Carries one pair of push rods up a rail in a delta robot. Datum: middle of the face toward the robot's axis; u right, y toward the rail, z up, mm.

- Wheels: M5 axles at u 32.5, z ±13, and u -32.5, z 0; the last sits in an eccentric nut, boss 7.1 x 3, throw 0.6.
- Rail's face: y 12.5.
- Belt: y 2.5 to 8.5. One run, at u -6.4, is gripped by a jaw and a wedge, 24 long, feet at y 2.4. Their M3 threads lie at u -2.5 and -11.5, z 3 and 15. The wedge slides 2 sideways on a 30° flank. The return run passes at u 6.2 to 9.2.
- Rods: one M3 bolt along u at y -6, z -15. Spacers bear at u ±14, with spigots 3.95 x 1.5.
- Homing screw: M3, upright, u 6.4, y -13.
- Load: 22 N up from the belt; 32 N toward the rail from the rods; about 560 N up when the jaw lands.
- 300 a year.

Wheels, belt clamp and rod bolt must keep their places to each other, so plate and rod block are one piece, milled from 6061.

The plate is 80 x 42 x 6 mm. Its back has a pocket for jaw and wedge, 3.6 mm deep, with one flank at 30 degrees. That leaves 2.4 mm under the clamp screws, so a pad on the front adds 1.2 mm. The wedge's two holes are slots with 2.6 mm of travel.

The return belt runs in a groove whose floor is only 1 mm thick, which keeps 1.5 mm between the belt's edge and the floor. The rod block, 28 mm wide and 12 mm high, crosses that groove at the bottom and carries the load past it. A landing passes through the clamp screws' friction, which is to be tested.

The block stands 10 mm forward, with a nose out to 16 mm for the homing screw. Recesses of 4 mm in its sides centre the spacers. The eccentric nut's hole sits 0.6 mm high, so that the nut starts at mid setting and can tighten or free the wheels.

The part in CadQuery (millimetres):

```python
"""Carriage."""

import math
import cadquery as cq

M3_CLEAR = 3.4
CARRIAGE_R = 87.5
CARRIAGE_W, CARRIAGE_H, CARRIAGE_T, LONE_CORNER, PAIR_CORNER = 80, 42, 6, 6, 8
WHEEL_U, WHEEL_PITCH, AXLE_HOLE = 32.5, 26, 5.3
WHEELS = [(WHEEL_U, WHEEL_PITCH / 2), (WHEEL_U, -WHEEL_PITCH / 2), (-WHEEL_U, 0)]
BLOCK_W, BLOCK_H, BLOCK_D, BLOCK_CHAMFER, NOSE_D, NOSE_W = 28, 12, 10, 1.5, 16, 8
BLOCK_Z = (BLOCK_H - CARRIAGE_H) / 2
PAD_U, PAD_W, PAD_H, PAD_T = -7, 20, 24, 1.2
CLAMP_Z, CLAMP_PITCH_U, CLAMP_PITCH_Z, CLAMP_SLIDE = (CARRIAGE_H - PAD_H) / 2, 9, 12, 2.6
WEDGE_U, JAW_U = PAD_U - CLAMP_PITCH_U / 2, PAD_U + CLAMP_PITCH_U / 2
WEDGE_SLOT_U = WEDGE_U - 1  # the wedge backs off to let the belt in, and seats before its screws reach the slots' ends
GROOVE_FLOOR, POCKET_LEFT, POCKET_RIGHT, POCKET_END, POCKET_CORNER = 2.4, -14.3, 1.5, -5, 1.5
GROOVES = [(-7, 5, GROOVE_FLOOR), (8, 6, 1)]  # middle, width and floor of the ways for the belt's clamped and return runs
WEDGE_ANGLE = 30
HOMING_U = 6.4
HOMING_R = 74.5
LEAD_IN = 0.3
ECCENTRICITY = 0.6
ECCENTRIC_HOLE = 7.2
LOWER_R = 81.5
RECESS_D = 4
RECESS_L = 1.8
JOINT_HOLE = 3.1


def tan(degrees):
    return math.tan(math.radians(degrees))


def facing(y):
    """The plane at y whose sketch axes are x and z; it looks toward -y."""
    return cq.Workplane("XZ", origin=(0, y, 0))


POCKET_SLOPE = (CARRIAGE_T - GROOVE_FLOOR) * tan(WEDGE_ANGLE)
CLAMP_LEVELS = [CLAMP_Z - CLAMP_PITCH_Z / 2, CLAMP_Z + CLAMP_PITCH_Z / 2]
ECCENTRIC_AT = (-WHEEL_U, ECCENTRICITY)  # at mid setting, so that the nut can both tighten and free the wheels
side, top = BLOCK_W / 2, CARRIAGE_H / 2


def spigot_recess(way):
    """The room for a joint spacer's spigot, with the drill's cone, which leads the screw on."""
    tip = RECESS_L + RECESS_D / 2 / tan(59)
    return (
        cq.Workplane("XY", origin=(way * side, LOWER_R - CARRIAGE_R, BLOCK_Z))
        .polyline([(0, 0), (0, RECESS_D / 2), (-way * RECESS_L, RECESS_D / 2), (-way * tip, 0)])
        .close()
        .revolve(360, (0, 0, 0), (1, 0, 0))
    )


carriage = (
    facing(0)
    .rect(CARRIAGE_W, CARRIAGE_H)
    .extrude(-CARRIAGE_T)
    .edges("|Y and <X")
    .fillet(LONE_CORNER)
    .edges("|Y and >X")
    .fillet(PAIR_CORNER)
)
carriage = carriage.union(facing(0).center(PAD_U, CLAMP_Z).rect(PAD_W, PAD_H).extrude(PAD_T))

# rod block, with a nose for the homing screw
block = (
    cq.Workplane("XY", origin=(0, 0, -top))
    .polyline([(-side, 0), (-side, BLOCK_CHAMFER - BLOCK_D), (BLOCK_CHAMFER - side, -BLOCK_D), (0, -BLOCK_D),
               (0, -NOSE_D), (NOSE_W, -NOSE_D), (side, side - NOSE_W - NOSE_D), (side, 0)])
    .close()
    .extrude(BLOCK_H)
)
joint_hole = (
    cq.Workplane("YZ")
    .center(LOWER_R - CARRIAGE_R, BLOCK_Z)
    .circle(JOINT_HOLE / 2)
    .extrude(side, both=True)
)
homing_hole = (
    cq.Workplane("XY", origin=(0, 0, -top))
    .center(HOMING_U, HOMING_R - CARRIAGE_R)
    .circle(3 / 2)  # M3
    .extrude(BLOCK_H)
)
carriage = carriage.union(block).cut(joint_hole)
for way in (-1, 1):
    carriage = carriage.cut(spigot_recess(way))
carriage = carriage.cut(homing_hole)

# the belt's two ways and the clamp's pocket, in the back
for middle, width, floor in GROOVES:
    groove = cq.Workplane("XY").box(width, CARRIAGE_T, CARRIAGE_H, centered=(True, False, True))
    carriage = carriage.cut(groove.translate((middle, floor, 0)))
pocket = (
    cq.Workplane("XY")
    .box(POCKET_RIGHT - POCKET_LEFT, CARRIAGE_T, CARRIAGE_H, centered=False)
    .edges("|Y")
    .fillet(POCKET_CORNER)
    .translate((POCKET_LEFT, GROOVE_FLOOR, POCKET_END))
)
slope = (
    cq.Workplane("XY", origin=(0, 0, POCKET_END + POCKET_CORNER))
    .polyline([(POCKET_LEFT, GROOVE_FLOOR), (POCKET_LEFT, CARRIAGE_T), (POCKET_LEFT - POCKET_SLOPE, CARRIAGE_T)])
    .close()
    .extrude(CARRIAGE_H)
)
slope_end = cq.Solid.makeCone(
    POCKET_SLOPE,
    0,
    CARRIAGE_T - GROOVE_FLOOR,
    cq.Vector(POCKET_LEFT, CARRIAGE_T, POCKET_END + POCKET_CORNER),
    cq.Vector(0, -1, 0),
)
carriage = carriage.cut(pocket).cut(slope).cut(cq.Workplane(obj=slope_end))

# clamp screws: two holes for the jaw, two slots in which the wedge can slide
clamp_holes = (
    facing(-PAD_T)
    .pushPoints([(JAW_U, level) for level in CLAMP_LEVELS])
    .circle(M3_CLEAR / 2)
    .pushPoints([(WEDGE_SLOT_U, level) for level in CLAMP_LEVELS])
    .slot2D(CLAMP_SLIDE + M3_CLEAR, M3_CLEAR)
    .extrude(-PAD_T - CARRIAGE_T)
)
carriage = (
    carriage.cut(clamp_holes)
    .copyWorkplane(facing(0))
    .pushPoints(WHEELS[:2])
    .cskHole(AXLE_HOLE, AXLE_HOLE + 2 * LEAD_IN, 90)
    .copyWorkplane(facing(0))
    .pushPoints([ECCENTRIC_AT])
    .hole(ECCENTRIC_HOLE)
)

result = carriage
```
